- Bracket that reaches forward from a shank housing and carries the rail of the shin cuff.
- Datum: the middle of a 20 mm pilot hole, 3 mm deep, in the housing's flat inner face. The housing is 55 mm wide.
- Housing threads: four M3, 24.5 mm ahead of and behind the datum, 14 mm above and below. Their screws go in from the wearer's side and must not stand proud.
- Rail: seats on a plane 10 mm from the housing face, toward the wearer. M6 threads lie 74 mm ahead, 8 mm above and below, and 39 mm ahead on the centre line.
- Load: 350 N forward or back at the cuff, 81 mm from the housing face.
- The cover's notch is 41 mm high and ends 30.3 mm behind the datum.
- The same part fits left and right legs. Yearly need: 160.

The cuff pulls 76 mm away from the middle of this plate, so the plate is bent by 350 N × 0.076 m = 27 Nm. Milled from 7075 and 10 mm thick, it sees about 50 MPa across the M3 holes, the weakest section.

A round boss of 19.94 mm, 3 mm high, enters the housing's pilot hole and takes the 350 N in shear. The four M3 screws then only resist tipping. Over a lever of about 52 mm each of the loaded pair pulls some 270 N. Their heads are sunk on the wearer's side.

The stem is 40 mm high to pass the cover's notch. Outside the cover the head widens to 54 mm, with a 3 mm raised cross rib on the housing side. Three clearance holes take the rail's M6 screws. The outline is the same above and below the centre line, so one part serves both legs. It is tumbled and anodised.

CAD program (build123d, mm):

```python
"""Shin arm."""

from collections import namedtuple
from build123d import *

CLEARANCE = {3: 3.4, 4: 4.5, 5: 5.5, 6: 6.6}
SUNK_HEAD = 2.24
SLIP = 0.03
GUIDE_HALF = 27.5
CHANNEL_HALF = 21.5
WALL_X = (GUIDE_HALF + CHANNEL_HALF) / 2
MOUNT_PITCH = 28
MOUNT_H = 40
MOUNT_HALF = 30
MOUNT_T = 10
MOUNT_PILOT_D = 20
MOUNT_PILOT = 3
SHIN_X = (-80, -68)
SHIN_RIB_X = (-57, -47)
SHIN_RAIL_H = 30
SHIN_HEAD_H = 54
SHIN_FOOT_X = -32
Z = Vector(0, 0, 1)
BASE = (Align.CENTER, Align.CENTER, Align.MIN)
Holes = namedtuple("Holes", "points way d depth through tap tap_depth ream sink bore flat", defaults=(False, 0, 0, False, 0, None, False))


def clear(size, points, way, depth, sunk=False, bore=None):
    return Holes(points, way, CLEARANCE[size], depth, True, sink=SUNK_HEAD * size * sunk, bore=bore)


def in_walls(rows, z):
    return [(s * WALL_X, y, z) for y in rows for s in (-1, 1)]


MOUNT_SCREWS = in_walls((-MOUNT_PITCH / 2, MOUNT_PITCH / 2), -MOUNT_T)
SHIN_SCREWS = [(sum(SHIN_X) / 2, s * 8, 0) for s in (-1, 1)] + [(SHIN_FOOT_X - 7, 0, 0)]
MOUNT_HOLES = clear(3, MOUNT_SCREWS, Z, MOUNT_T, sunk=True)
SHIN_ARM_HOLES = [MOUNT_HOLES, clear(6, SHIN_SCREWS, -Z, MOUNT_T)]


def outline(points):
    """A face through (x, y) corners; a third number rounds that corner."""
    area = sum(a[0] * b[1] - b[0] * a[1] for a, b in zip(points, points[1:] + points[:1]))
    face = Face(Wire.make_polygon([p[:2] for p in (points if area > 0 else points[::-1])]))
    for x, y, radius in (p for p in points if len(p) == 3):
        face = face.fillet_2d(radius, [face.vertices().sort_by_distance((x, y, 0))[0]])
    return face


def span(xs, ys, radius=0):
    """A rectangle between two x and two y."""
    return outline([(x, y, radius) if radius else (x, y) for x, y in ((xs[0], ys[0]), (xs[1], ys[0]), (xs[1], ys[1]), (xs[0], ys[1]))])


def drill(table):
    """Cuts a table of holes into the part that is being built."""
    for holes in table:
        with Locations(*[Plane(p, z_dir=holes.way) for p in holes.points]):
            Cylinder(holes.d / 2, holes.depth, align=BASE, mode=Mode.SUBTRACT)
            if holes.tap:
                Cylinder(holes.tap / 2, holes.tap_depth, align=BASE, mode=Mode.SUBTRACT)
            if holes.sink:
                Cone(holes.sink / 2, holes.d / 2, (holes.sink - holes.d) / 2, align=BASE, mode=Mode.SUBTRACT)
            if holes.bore:
                Cylinder(holes.bore[0] / 2, holes.bore[1], align=BASE, mode=Mode.SUBTRACT)


half = [(MOUNT_HALF, MOUNT_H / 2, 2), (SHIN_RIB_X[1], MOUNT_H / 2, 3.5), (SHIN_RIB_X[1], SHIN_HEAD_H / 2), (SHIN_X[0] + 6, SHIN_HEAD_H / 2, 2),
        (SHIN_X[0] + 6, SHIN_RAIL_H / 2 + 3, 3.5), (SHIN_X[0], SHIN_RAIL_H / 2, 2)]
with BuildPart() as arm:
    with BuildSketch():
        add(outline(half + [(p[0], -p[1], *p[2:]) for p in half[::-1]]))
    extrude(amount=-MOUNT_T)
    with BuildSketch():
        add(span(SHIN_RIB_X, (-SHIN_HEAD_H / 2, SHIN_HEAD_H / 2)))
    extrude(amount=MOUNT_PILOT)
    Cylinder(MOUNT_PILOT_D / 2 - SLIP, MOUNT_PILOT, align=BASE)  # pilot that takes the cuff's push
    drill(SHIN_ARM_HOLES)

result = arm.part
```
